Each rotor of our aircraft sits in a pod at the end of a 25 mm tube. Two of this part, one turned over, close on each other in the level plane through the tube's axis. Datum: the rotor's axis. The tube ends 30 mm short of it and has a 3.3 mm hole above and below at 47 mm.

Motors are 35 to 50 mm in diameter, with four M3 screws on circles of 19 to 30 mm and a shaft clip that needs 9 mm. Builders mount them above or below, and want to change one without opening the pod. Leads go from the motor into the tube.

Proof thrust is 48 N along the rotor's axis. The pod must neither turn nor slide on the tube. It lives outdoors and gets knocked. 24,000 a year.

Two like halves need one mould, so everything is laid out to match itself when turned over. The material is PA6-GF30 with a 1.2 mm skin.

A well 52 mm across takes the motor. Its 2 mm floor thickens to 3.2 mm under four 3.2 mm slots that cover the screw circles. Between the slots lie four 7.4 mm windows. Turned over, each window faces a slot, so a screw and its key pass through the closed pod.

Three ribs and the end wall cradle the tube. Proof thrust loads the rib at 36 mm most, with up to 48 x 59.5 / 23.5 = 122 N. The rims stand 0.2 mm off the middle plane, so the screws squeeze the tube, and a 3 mm peg enters its hole.

Five M2.5 screws close the pod. Their hexagon seats take a nut or a cap head alike. A 12 mm wide window leads the wires to the tube.

The part in CadQuery (millimetres):

```python
"""Pod shell."""

import math
import cadquery as cq

DRAFT = 1
TUBE_D = 25
PEG_D = 3
PEG_IN = 2
M25_CLEAR = 2.7
SEAT_Z, SEAT_AF, SEAT_H, SEAT_WELL = 2.7, 5.15, 2.1, 6.2  # a seat takes an M2.5 nut or a cap head alike
LUG_R, LUG_H = 4.3, SEAT_Z + SEAT_H
SPLIT = 0.2  # each half of a clamp stands this far off its middle plane, so that the screws squeeze the tube
POD_ROWS = [(-68, 15.6, 15.8, 2, 8), (-52, 20.8, 19.3, 2, 14), (-36, 25.6, 22.7, 3, 20), (-20, 29.2, 26, 6, 26),
            (-4, 30.8, 28, 11, 28), (12, 30.3, 30, 13, 28), (28, 28.5, 30, 13, 28), (44, 25, 28, 13, 28)]  # x, half width, height, lean of the side, slope of the roof
POD_RIDGE, POD_WALL = 3, 1.2
SPINE_W, SPINE_TOP = 2.4, (17, 25.4)  # the raised ridge of the tail: its height at the collar and at the well
NOSE_TIP, NOSE_CORNER, NOSE_HORN, NOSE_RIDGE = 42, (23, 24.7), 19, 0.5
NOSE_CHEEK, NOSE_LEAN = (8, 30.4), 25  # where the side facet begins, and how it leans
WELL_R, WELL_FLOOR, FLOOR_T = 26, 5.8, 2  # takes motors of 35 to 50 mm
POD_TUBE_END, POD_COLLAR, POD_SOLID = -30, 2.2, (-13, 24)
POD_LUG, POD_SHOULDER, POD_NOSE_SCREW = (-59.5, 17.3), (-36, 20), 31.5
POD_PEG_X = -47
WINDOW_W, WINDOW_TOP = 12, 11.5
SHAFT_HOLE, MOTOR_SLOT = 9, (9.5, 15, 3.2)  # M3 motor patterns of 19, 25 and 30 mm
SLOT_ANGLE, ACCESS_W = 67.5, 7.4  # each slot faces a window of the other shell, which passes an M3 screw with its washer and the key
MOTOR_PAD_W, MOTOR_PAD_T = 9, 3.2  # under each slot the floor is thicker, out to the wall, and takes a 7 mm washer


def tan(angle):
    return math.tan(math.radians(angle))


def taper(r, height, widen=DRAFT):
    """A drafted plug that stands on z = 0 and widens upward."""
    return cq.Workplane(obj=cq.Solid.makeCone(r, r + height * tan(widen), height))


def beyond(origin, normal, offset=0):
    """A block that covers everything on the outer side of a plane."""
    return cq.Workplane(cq.Plane(origin, normal=normal)).workplane(offset=offset).rect(400, 400).extrude(200)


def screw_seat():
    """The room of a clamp screw above the middle plane: clearance hole, hexagon seat and the well over it."""
    hexagon = (
        cq.Workplane(origin=(0, 0, SEAT_Z))
        .transformed(rotate=(0, 0, 30))
        .polygon(6, SEAT_AF, circumscribed=True)
        .extrude(SEAT_H)
    )
    return (
        cq.Workplane()
        .circle(M25_CLEAR / 2)
        .extrude(SEAT_Z, both=True)
        .union(hexagon)
        .union(taper(SEAT_WELL / 2, 22).translate((0, 0, LUG_H)))
    )


def pod_section(row, inset):
    """A pointed arch with a narrow ridge, inset from the outer skin."""
    x, half, height, lean, roof = row
    half, height, foot = half - 1.04 * inset, height - 1.08 * inset, -1 if inset else SPLIT
    flank = [(half, foot), (half - 0.52 * height * tan(lean), 0.52 * height), (0.55 * half, height - 0.5 * half * tan(roof)), (POD_RIDGE / 2, height)]
    right, left = [[cq.Vector(x, s * y, z) for y, z in flank] for s in (1, -1)]
    return cq.Wire.assembleEdges([
        cq.Edge.makeBezier(right),
        cq.Edge.makeLine(right[-1], left[-1]),
        cq.Edge.makeBezier(left[::-1]),
        cq.Edge.makeLine(left[0], right[0]),
    ])


def pod_skin(inset=0):
    """Half a pod as one solid: a swelling tail, and a nose of four facets with a narrow ridge between them."""
    tip, horn = cq.Vector(NOSE_TIP, 0, 0), cq.Vector(WELL_R, 0, NOSE_HORN)
    planes = [(tip, cq.Vector(NOSE_HORN, 0, NOSE_TIP - WELL_R), -NOSE_RIDGE)]
    for s in (1, -1):
        corner, cheek = [cq.Vector(x, s * y, 0) for x, y in (NOSE_CORNER, NOSE_CHEEK)]
        planes.append((tip, (corner - tip).cross(horn - tip) * s, 0))
        side = (cheek - corner).cross(cq.Vector(0, 0, 1)).normalized() * s
        planes.append((corner, side + cq.Vector(0, 0, tan(NOSE_LEAN)), 0))
    skin = cq.Workplane(obj=cq.Solid.makeLoft([pod_section(row, inset) for row in POD_ROWS]))
    for origin, normal, offset in planes:
        skin = skin.cut(beyond(origin, normal, offset - inset))
    return skin


POD_SCREWS = [*[(x, s * y) for x, y in (POD_LUG, POD_SHOULDER) for s in (1, -1)], (POD_NOSE_SCREW, 0)]


def pod_well(wall=0, floor=WELL_FLOOR):
    return taper(WELL_R + wall, 30).translate((0, 0, floor))


def pod_window():
    widen = 2 * WINDOW_TOP * tan(DRAFT)
    return (
        cq.Workplane(origin=(-WELL_R - 1.5, 0, 0))
        .rect(7 + widen, WINDOW_W + widen)
        .extrude(WINDOW_TOP, taper=DRAFT)
        .cut(taper(WELL_R - WELL_FLOOR * tan(DRAFT), 30))
    )


def pod_spine():
    collar, (low, high) = POD_ROWS[0][0] + 0.3, SPINE_TOP
    return (
        cq.Workplane(origin=(collar, 0, low - 3))
        .rect(-collar - WELL_R + 2, SPINE_W, centered=(False, True))
        .extrude(high - low + 4, taper=DRAFT)
        .cut(beyond((collar, 0, low), (low - high, 0, -collar - WELL_R)))
    )


under = WELL_FLOOR - FLOOR_T
room = pod_skin(POD_WALL).cut(beyond((POD_ROWS[0][0] + POD_COLLAR, 0, 0), (-1, 0, tan(DRAFT))))
# beside the well the wall is solid
room = room.cut(
    cq.Workplane("XZ")
    .polyline([(POD_SOLID[0], under), (POD_SOLID[1], under), (POD_SOLID[1] + 1, 40), (POD_SOLID[0] - 1, 40)])
    .close()
    .extrude(40, both=True)
)
for x in (POD_LUG[0], POD_PEG_X, POD_SHOULDER[0]):  # saddle ribs
    room = room.cut(
        cq.Workplane("XZ")
        .polyline([(x - 0.45, -2), (x + 0.45, -2), (x + 0.75, 30), (x - 0.75, 30)])
        .close()
        .extrude(40, both=True)
    )
room = room.cut(pod_well(POD_WALL, under))
motor_pad = (
    cq.Workplane(origin=(MOTOR_SLOT[0] - MOTOR_PAD_W / 2 + 1, 0, WELL_FLOOR - MOTOR_PAD_T))
    .rect(WELL_R - MOTOR_SLOT[0] + MOTOR_PAD_W / 2, MOTOR_PAD_W, centered=(False, True))
    .extrude(MOTOR_PAD_T - FLOOR_T / 2)
    .edges("|Z")
    .fillet(2)
)
for i in range(4):
    room = room.cut(motor_pad.rotate((0, 0, 0), (0, 0, 1), SLOT_ANGLE + 90 * i))
for x, y in POD_SCREWS:
    room = room.cut(taper(SEAT_WELL / 2 + 1, 30).translate((x, y, -2)))

shell = pod_skin()
for x, y in POD_SCREWS[:2]:
    shell = shell.union(taper(LUG_R, LUG_H - SPLIT, -2 * DRAFT).translate((x, y, SPLIT)))
shell = shell.union(pod_spine()).cut(room)
# the shells meet under the nose screw
shell = shell.union(taper(SEAT_WELL / 2, 2 * SPLIT).translate((POD_NOSE_SCREW, 0, 0)))
shell = shell.cut(
    cq.Workplane("YZ", origin=(POD_TUBE_END - 1, 0, 0))
    .circle(TUBE_D / 2)
    .extrude(POD_ROWS[0][0] - POD_TUBE_END)
)
shell = shell.union(taper(PEG_D / 2 - 0.05, 9).translate((POD_PEG_X, 0, TUBE_D / 2 - PEG_IN)))
shell = shell.cut(pod_well()).cut(pod_window())
shell = shell.cut(cq.Workplane().circle(SHAFT_HOLE / 2).extrude(WELL_FLOOR))
for angle, width in ((SLOT_ANGLE, MOTOR_SLOT[2]), (-SLOT_ANGLE, ACCESS_W)):
    shell = shell.cut(
        cq.Workplane()
        .polarArray(sum(MOTOR_SLOT[:2]) / 2, angle, 360, 4)
        .slot2D(MOTOR_SLOT[1] - MOTOR_SLOT[0] + width, width)
        .extrude(WELL_FLOOR)
    )
seat = screw_seat()
for x, y in POD_SCREWS:
    shell = shell.cut(seat.translate((x, y, 0)))

result = shell
```
